Fixed part at a globe's south pole: the ball turns on it, and the mains lamp stands on it. Datum is the ball's centre, z north.

- Below: a steel strip, 20 mm wide and 4 mm thick, inner radius 169 mm, running off towards -x from a rounded end at x = 12. It has an M4 thread at x = -21, parallel to z, for an M4 x 14 screw. A cord bushing, 12.1 mm across, rises on the axis to z = -162.
- Ball: a collar, 60 mm inside and 63 mm outside, with its end face at z = -157.5.
- Lamp: a nipple, M10 x 1, 10 mm long, with a hexagon head 14 mm wide and 3 mm thick. It screws into a holder 31 mm across at its widest.

The ball brings 96 N along the axis and 21 N sideways. Carried by hand it may lift 5 mm and must find its seat again. For a new bulb it is tipped off, its rim dipping at +x. The lamp must not turn on the strip. 30,000 a year.

It touches a mains lamp holder, so I mould it in flame-retardant PC-ABS, parted at the flange's top face.

The flange is 66 mm across, to carry the whole collar. Six fins centre the ball at a radius of 29.75 mm, with 0.25 mm of play. They are 12 mm high, more than twice the lift, and their ends lean in by 15 degrees to lead the ball back. None stands within 60 degrees of +x, where the rim dips.

A hollow neck, 24 mm across, carries the load to the strip and clears the bushing. Its foot is cut to the strip's curve. The screw passes a boss and leaves about 3.8 mm of thread in the steel. A heel at x = -31 steadies the disc beyond the screw.

Two keys, 20.8 mm apart, straddle the strip, and a pocket 14.3 mm wide holds the nipple's hexagon, so the lamp can't turn. The raised seat is 2.2 mm thick over the nipple's head.

CAD program (FreeCAD, mm):

```python
"""Bearing disc."""

import math
import FreeCAD as App
import Part
from FreeCAD import Vector

DRAFT = 0.5  # degrees, on ribs, bores and seats
SLOPE = math.tan(math.radians(DRAFT))
OPENING_D = 60  # passes a C37 candle bulb aslant, so that the ball lifts off past the meridian's tip
COLLAR_D = OPENING_D + 3
COLLAR_Z = -157.5
ARC_R = 169
ARC_W = 20
SCREW_X = -21  # clearance hole over the strip's M4 thread; a driver reaches the screw past the lamp holder
DISC_D, DISC_NECK_D = COLLAR_D + 3, 24
DISC_WALL, DISC_RIM, DISC_RIB = 2.2, 1.8, 1.8
KEY_L, KEY_H, KEY_PLAY = 8, 1.5, 0.3  # two keys straddle the meridian, so the lamp can't turn on it
SCREW_BOSS, SCREW_HOLE, HEEL_R = 8.5, 4.3, 31  # a rib runs on from the boss as a heel on the meridian
FIN_COUNT, FIN_GAP = 6, 120  # the ball runs round fins; its rim dips into their gap as it is tipped off
FIN_H, FIN_TOP, FIN_LEAN, FIN_PLAY = 12, 8, 15, 0.25  # their ends lean, and lead a lifted ball back to its seat
SEAT_D, SEAT_HOLE, SEAT_Z, POCKET_PLAY = 21, 10.4, COLLAR_Z + 3.2, 0.15  # a hexagon pocket under the seat holds the nipple's head
SCREW_L = 14
NIPPLE_AF = 14

Z_AXIS = Vector(0, 0, 1)


def revolved(points):
    """Solid of revolution about Z from (radius, z) points."""
    corners = [Vector(r, 0, z) for r, z in points]
    return Part.Face(Part.makePolygon(corners + corners[:1])).revolve(Vector(), Z_AXIS, 360)


def drafted_block(length, width, height):
    """Block centred on the origin that rises, or hangs if height < 0, and narrows with the draft."""
    x, y, h = length / 2, width / 2, abs(height)
    inset = SLOPE * h
    block = Part.makeWedge(-x, 0, -y, -y + inset, -x + inset, x, h, y, y - inset, x - inset)
    return block.rotated(Vector(), Vector(1, 0, 0), math.copysign(90, height))


neck, well, under = DISC_NECK_D / 2, DISC_NECK_D / 2 - DISC_WALL, COLLAR_Z - DISC_WALL
fin_r = OPENING_D / 2 - FIN_PLAY
fin_top = fin_r - FIN_H * math.tan(math.radians(FIN_LEAN))

disc = revolved([
    (well + 0.1, -ARC_R), (neck - 0.1, -ARC_R), (neck, under), (DISC_D / 2 - 0.1, COLLAR_Z - DISC_RIM), (DISC_D / 2, COLLAR_Z),
    (SEAT_D / 2 + 0.1, COLLAR_Z), (SEAT_D / 2, SEAT_Z), (0, SEAT_Z), (0, under), (well, under),
])
corner_edges = [
    e for e in disc.Edges
    if isinstance(e.Curve, Part.Circle)
    and min(abs(e.Curve.Radius - neck), abs(e.Curve.Radius - SEAT_D / 2 - 0.1)) < 0.001
]
disc = disc.makeFillet(DISC_WALL / 4, corner_edges)

screw_end = Vector(SCREW_X, 0, COLLAR_Z - SCREW_L)
boss = Part.makeCone(SCREW_BOSS / 2 - SLOPE * SCREW_L, SCREW_BOSS / 2, SCREW_L, screw_end)

heel_l = HEEL_R - well - 1
heel = drafted_block(heel_l, DISC_RIB, -ARC_R - COLLAR_Z)
heel = heel.translated(Vector(-HEEL_R + heel_l / 2, 0, COLLAR_Z - DISC_RIM))

meridian = Part.makeCylinder(ARC_R, 2 * DISC_D, Vector(0, -DISC_D, 0), Vector(0, 1, 0))
disc = disc.fuse(boss).removeSplitter()
disc = disc.fuse(heel).common(meridian)  # seats in the meridian's curve

key = drafted_block(KEY_L, DISC_WALL, DISC_RIM - COLLAR_Z - ARC_R - KEY_H)
key_y = (ARC_W + 2 * KEY_PLAY + DISC_WALL) / 2
keys = [key.translated(Vector(0, y, COLLAR_Z - DISC_RIM)) for y in (-key_y, key_y)]

# fins
fin_l = DISC_D / 2 - SEAT_D / 4
fin_form = revolved([
    (SEAT_D / 2 - 1, COLLAR_Z), (fin_r, COLLAR_Z), (fin_top, COLLAR_Z + FIN_H),
    (fin_top - FIN_TOP, COLLAR_Z + FIN_H), (SEAT_D / 2 - 1, SEAT_Z),
])
fin = drafted_block(fin_l, DISC_RIB, FIN_H).translated(Vector(DISC_D / 2 - fin_l / 2, 0, COLLAR_Z))
fin_step = (360 - FIN_GAP) / (FIN_COUNT - 1)
fins = [
    fin.rotated(Vector(), Z_AXIS, FIN_GAP / 2 + i * fin_step).common(fin_form)
    for i in range(FIN_COUNT)
]

pocket_h = SEAT_Z - DISC_WALL - under
pocket_af = NIPPLE_AF + 2 * POCKET_PLAY + 2 * SLOPE * pocket_h
# each block gives the hexagon one pair of flats
flats = drafted_block(2 * pocket_af, pocket_af, pocket_h).translated(Vector(0, 0, under))
pocket = flats
for angle in (60, 120):
    pocket = pocket.common(flats.rotated(Vector(), Z_AXIS, angle))

seat_hole = Part.makeCylinder(SEAT_HOLE / 2, SEAT_Z - under, Vector(0, 0, under))
screw_hole = Part.makeCone(SCREW_HOLE / 2 + SLOPE * SCREW_L, SCREW_HOLE / 2, SCREW_L, screw_end)

result = disc.multiFuse(keys + fins).cut(pocket).cut(seat_hole).cut(screw_hole)
Part.show(result)
```
